The left wing panel of our aircraft plugs in with a tube and a pin, which carry lift and twist. What's missing is the thing that stops it from sliding off again. In flight that takes little force, but in a hard landing this piece should break before the wing does. Crews replace it in the field.

It sits on top of the wing, across the joint. There is a vertical M4 insert 9 mm inboard of the joint plane and another 10 mm outboard, in line, both 37 mm behind the leading edge at the joint plane. The surface is curved. At the inboard screw it stands 23 mm above the wing's reference plane, at the outboard one 21 mm. M4 × 12 screws are used, and their threads start 20 mm above that plane. Crews should see at a glance that it's fitted. 200 a year, plus spares.

A part meant to break should be cheap, quick to change and made without tooling, yet its underside has to follow a curved wing. Powder-printed PA12 gives all of that.

It is a link with round ends, 31 mm long and 12 wide, with two 4.5 mm holes 19 mm apart. The top is flat, 28 mm above the reference plane, so both screw heads sit square. The underside copies the two surfaces with a small gap, which makes the link about 5 mm thick inboard and 7 mm outboard.

It breaks at the inboard hole. Beside the hole (12 - 4.5) × 5 = 37.5 mm² is left, which at about 45 MPa holds 1.7 kN. But the screw tears out through the round end first: its two shear planes, 2 × (6 - 2.25) × 5, are also 37.5 mm², and in shear PA12 bears only about 27 MPa. So the link lets go at about 1 kN. Whether this is low enough to save the wing has to be tested; a narrower link is only a new print. Yellow paint makes a missing one obvious.

The part in CadQuery (millimetres):

```python
"""Left wing lock."""

import math
import cadquery as cq

BOND = 0.08
GLUE = 0.1
SWEEP = 24
ROOT_X, KINK_X = 305, 417
ROOT_LEAD, CHORD = 186, 335
EDGE = 1.3
TAN_SWEEP, COS_SWEEP = math.tan(math.radians(SWEEP)), math.cos(math.radians(SWEEP))


def lead(x):
    return ROOT_LEAD + (x - ROOT_X) * TAN_SWEEP


# Stations: x, leading edge, trailing edge, height of the upper face, droop of the rear
ROOT_ROW = (ROOT_X, ROOT_LEAD, 424, 25, 0)
STUB_ROWS = [(40, 44, 583, 50, 0), (70, 72, 565, 42, 0), (105, 95, 544, 35, 0), (150, 117, 517, 31, 0), (225, 150, 472, 27, 0), ROOT_ROW]
KINK_ROW = (KINK_X, lead(KINK_X), lead(KINK_X) + CHORD, 22.5, 4)
LOCK_Y = 223
LOCK_X = (296, 315)
LOCK_TOP = 28
ROOT_RIB_W = 20


def thickness(s):
    """NACA four-digit thickness at s of the chord, 1 at its highest."""
    return 10 * (0.2969 * math.sqrt(s) - 0.126 * s - 0.3516 * s ** 2 + 0.2843 * s ** 3 - 0.1036 * s ** 4)


def wing_row(x):
    """The wing station at x, between the root and the kink."""
    return tuple(u + (v - u) * (x - ROOT_X) / (KINK_X - ROOT_X) for u, v in zip(ROOT_ROW, KINK_ROW))


def skin_z(row, y, wall=0.0):
    """Height of the upper face of a wing station at y, or of the face so far under it."""
    _, front, back, top, droop = row

    def height(at):
        s = min(max((at - front) / (back - front), 0), 1)
        rear = max(s - 0.4, 0) / 0.6
        return EDGE * s + (top - 0.3 * EDGE) * thickness(s) - droop * 6.75 * rear ** 2 * (1 - rear)

    slope = (height(y + 0.1) - height(y - 0.1)) / 0.2 / COS_SWEEP
    return max(height(y) - wall * math.hypot(1, slope), 0.1)


def wing_section(row, wall):
    """The upper half of a wing station, closed along the reference plane."""
    x, nose, tail = row[0], row[1] + wall, row[2] - wall
    spots = [nose + (tail - nose) * (k / 10) ** 2 for k in range(1, 11)]
    points = [cq.Vector(x, nose, 0), *(cq.Vector(x, y, skin_z(row, y, wall)) for y in spots)]
    corner = cq.Vector(x, tail, 0)
    return cq.Wire.assembleEdges([
        cq.Edge.makeSpline(points, parameters=list(range(11))),
        cq.Edge.makeLine(points[-1], corner),
        cq.Edge.makeLine(corner, points[0]),
    ])


def wing_plug(rows, wall, ruled=False):
    """What fills the upper half of the wing between these stations, so far under its outside."""
    return cq.Solid.makeLoft([wing_section(row, wall) for row in rows], ruled)


def make_left_wing_lock():
    """A link across the wing joint that breaks in a hard landing.
    x runs outboard, with the joint plane at 305; y runs aft, with the leading edge there at 186; z is the height over the wing's reference plane."""
    middle = sum(LOCK_X) / 2
    return (
        cq.Workplane("XY", origin=(middle, LOCK_Y, LOCK_TOP))
        .slot2D(LOCK_X[1] - LOCK_X[0] + 12, 12)
        .extrude(-9)
        .pushPoints([(x - middle, 0) for x in LOCK_X])
        .hole(4.5)
        .cut(cq.Workplane(obj=wing_plug(STUB_ROWS, -BOND - GLUE)))
        .cut(cq.Workplane(obj=wing_plug([ROOT_ROW, wing_row(ROOT_X + ROOT_RIB_W)], -BOND - GLUE, ruled=True)))
    )


result = make_left_wing_lock()
```
